Two 17.5 kg batteries stand side by side in the hull with a 16 mm gap between them, and a clamp plate on top is pulled down by two M6 rods in that gap. We need the piece that anchors the rods.

Measure from the middle of the gap, at the top of the battery tray. The rods stand at 45 mm each way along the gap, and their lower ends reach down to 35 mm above the tray. The tray is 5052 aluminium, 249 mm long and welded to the floor round its outer edge only. Between the batteries it is just a 15 mm web, so the pull has to reach the tray's solid ends, which start 114.5 mm from the middle. Allow for a 3 g jolt upward, 1,030 N on both rods together. Twenty a year.

The web under the gap can't take the pull, so this is a small beam standing on edge. It is 237 mm long and touches the tray only on a 14 mm foot at each end, whose outer 4 mm stand on the solid end. Between the feet it is relieved by 3 mm. The feet are welded, which is why it is 5052 like the tray.

Laser-cut 12 mm plate leaves 2 mm to each battery. The top is 50 mm high, so the rods get 15 mm of thread, 2.5 diameters, in holes tapped 17 deep from the edge. Towards the ends the height falls to 20 mm.

Each rod pulls 515 N at 71.5 mm from the middle of that 4 mm, 37 N·m. Counting only the 26 mm of plate below the tapped hole, that bends it at 36,800 / 1,352 = 27 MPa.

The model, in FreeCAD:

```python
"""Battery bridge."""

import FreeCAD as App
import Part
from FreeCAD import Vector
from math import radians, tan

BATTERY_X = -296
BATTERY_YS = (-101, 53)
BATTERY_SCREWS = [(BATTERY_X + x, sum(BATTERY_YS) / 2) for x in (-45, 45)]
BATTERY_BRIDGE = (237, 50, 12)
BATTERY_ROD = (170, 15)
PITCH = {3: 0.5, 4: 0.7, 5: 0.8, 6: 1, 8: 1.25, 10: 1.5, 12: 1.5, 16: 1.5, 20: 1.5, 22: 1.5}


def plate(points, t):
    """A polygon, extruded to thickness t; a third number rounds that corner."""
    corners = [Vector(p[0], p[1], 0) for p in points]
    solid = Part.Face(Part.makePolygon(corners + corners[:1])).extrude(Vector(0, 0, t))
    for x, y, r in (p for p in points if len(p) > 2 and p[2]):
        middle = Vector(x, y, t / 2)
        solid = solid.makeFillet(r, [e for e in solid.Edges if e.CenterOfMass.distanceToPoint(middle) < 0.01])
    return solid


def tap(part, points, way, size, depth):
    """Blind tapped holes, with the core drilled three pitches deeper."""
    core, full = (size - PITCH[size]) / 2, depth + 3 * PITCH[size]
    for p in points:
        thread = Part.makeCylinder(size / 2, depth, p, way)
        drill = Part.makeCylinder(core, full, p, way)
        tip = Part.makeCone(core, 0, core * tan(radians(20)), p + way * full, way)
        part = part.cut(thread.multiFuse([drill, tip]).removeSplitter())
    return part


def make_battery_bridge():
    """Stands on edge between the batteries, and takes the rods' pull to the tray's welded ends.
    Drawn lying flat: x runs along the gap from its middle, y is the height above the tray, and z goes through the plate from one face."""
    (length, high, t), foot = BATTERY_BRIDGE, 14
    half = [(length / 2 - foot - 3, 3, 3), (length / 2 - foot, 0), (length / 2, 0), (length / 2, 20, 5), (length / 2 - 45, high, 10)]
    part = plate(half + [(-x, *rest) for x, *rest in half[::-1]], t)
    screws = [Vector(x - BATTERY_X, high, t / 2) for x, _ in BATTERY_SCREWS]
    return tap(part, screws, Vector(0, -1, 0), 6, BATTERY_ROD[1] + 2)


result = make_battery_bridge()
Part.show(result)
```
